A lock box has a slot in its top flange where a phone lead lies. This part closes the slot from below and gives the lid's latch something to catch. Datum: middle of the lid opening's right edge, on the flange's top face; x right, y far, z up.
- Flange: 2 mm thick; slot x 5.5 to 21, y -68.5 to 48.5.
- Right wall: inner face at x 20 under the flange, leaning 4.5 degrees inward going down.
- The lead enters through that wall at y -68.5 to -49, above z -9. Its 12 x 7 mm plug must pass down into the box.
- Latch tongue: 20 mm wide about y 9.5, top at z -11.5, end at x 9.5. Catch at least 4 mm of it, 0.5 mm above. Allow 60 N upward.
- Two foam pads, 7 x 16 mm, x -13 to -6, centred at y ±37, need support 7 mm below the lid's underside (z -2). The lid's edge beside them ends at z -7.8 and needs 1 mm of downward travel.
- 4,000 a year.

All three jobs need a surface at nearly the same height, so one folded tray does them. Its floor has its top at z -9, for the lead and the pads, and in 2 mm sheet its underside comes at z -11, just where the tongue wants its strike.

It is mild steel, laser cut, folded, welded under the flange and to the right wall, and powder coated. The bend beside the opening has a 4 mm outside radius. The flat underside therefore starts at x 4.5 and catches 5 mm of the tongue. With 60 N on a 20 mm wide strip between web and wall the stress is only about 20 MPa.

Two ledges, 18 mm wide, run out to x -13 for the pads and leave the lid 1.2 mm of travel. Narrow reliefs separate them from the folded web. Both ends of the tray are turned up. The plug's hole is about 10 x 21 mm, open towards the wall.

CAD program (FreeCAD, mm):

```python
"""Channel. The tray under the slot, with a hole for a cable; its underside is the latch tongue's strike.

x = 0 is the middle of the lid opening, 81 mm left of the brief's datum; y and z are the brief's.
"""

from math import radians, sqrt, tan

import FreeCAD as App
import Part
from FreeCAD import Vector

T = 2
BEND_R = 2
TOP_RIGHT = 111
SLOT_FAR = 48.5
SLOT_CORNER = 1.5
CABLE_X, CABLE_FAR, CABLE_NEAR = 90, -49, -68.5
RIGHT_X = 103
RIGHT_LEAN = 4.5
CHANNEL_DEPTH = 9
CHANNEL_X, CHANNEL_ENDS = 81.5, (CABLE_NEAR - 10.5, SLOT_FAR + 2.5)  # outer faces of its web and end walls
LEDGE_X = 68
LEDGE_Y = (28, 46)

under, start = -CHANNEL_DEPTH - T, CHANNEL_X + BEND_R + T
right = RIGHT_X - CHANNEL_DEPTH * tan(radians(RIGHT_LEAN)) - T - 0.02
web, (near, far) = LEDGE_Y[0] - T, CHANNEL_ENDS


def span(x0, x1, y0, y1):
    """A plate of the floor between four edges."""
    return Part.makeBox(abs(x1 - x0), abs(y1 - y0), T, Vector(min(x0, x1), min(y0, y1), under))


def round_left(plate, radius):
    """The plate with its two left corners rounded."""
    middle = plate.BoundBox.Center.x
    corners = [e for e in plate.Edges if e.BoundBox.ZLength > T / 2 and e.BoundBox.Center.x < middle]
    return plate.makeFillet(radius, corners)


def strip(axis, wall, end):
    """The section of a bent sheet, from a wall's outer face along the floor to end."""
    d = 1 if end > wall else -1
    r = BEND_R + T

    def point(u, z):
        return axis * u + Vector(0, 0, z)

    def bend(radius):
        u, z = wall + d * r, under + r
        k = radius / sqrt(2)
        return Part.Arc(point(u - d * radius, z), point(u - d * k, z - k), point(u, z - radius)).toShape()

    outer = Part.makePolygon([point(wall, -T), point(wall, under + r)])
    bottom = Part.makePolygon([
        point(wall + d * r, under),
        point(end, under),
        point(end, under + T),
        point(wall + d * r, under + T),
    ])
    inner = Part.makePolygon([point(wall + d * T, under + r), point(wall + d * T, -T), point(wall, -T)])
    edges = outer.Edges + [bend(r)] + bottom.Edges + [bend(BEND_R)] + inner.Edges
    return Part.Face(Part.Wire(edges))


floor = span(start, right, CABLE_NEAR - 3, LEDGE_Y[1] + 1)
floor = floor.cut(round_left(span(CABLE_X, TOP_RIGHT, CABLE_NEAR, CABLE_FAR + T), SLOT_CORNER))
for s in (-1, 1):
    ledge = round_left(span(LEDGE_X, start, s * LEDGE_Y[0], s * LEDGE_Y[1]), 2)
    floor = floor.fuse(ledge)
    floor = floor.cut(span(LEDGE_X, start + 1, s * web, s * LEDGE_Y[0]))  # bend relief

x_axis, y_axis = Vector(1, 0, 0), Vector(0, 1, 0)
side = strip(x_axis, CHANNEL_X, start + 1).translated(y_axis * -web).extrude(y_axis * (2 * web))
far_end = strip(y_axis, far, LEDGE_Y[1]).translated(x_axis * start).extrude(x_axis * (right - start))
near_end = strip(y_axis, near, CABLE_NEAR - 2).translated(x_axis * start).extrude(x_axis * (right - start))

result = floor.multiFuse([side, far_end, near_end]).removeSplitter()
Part.show(result)
```
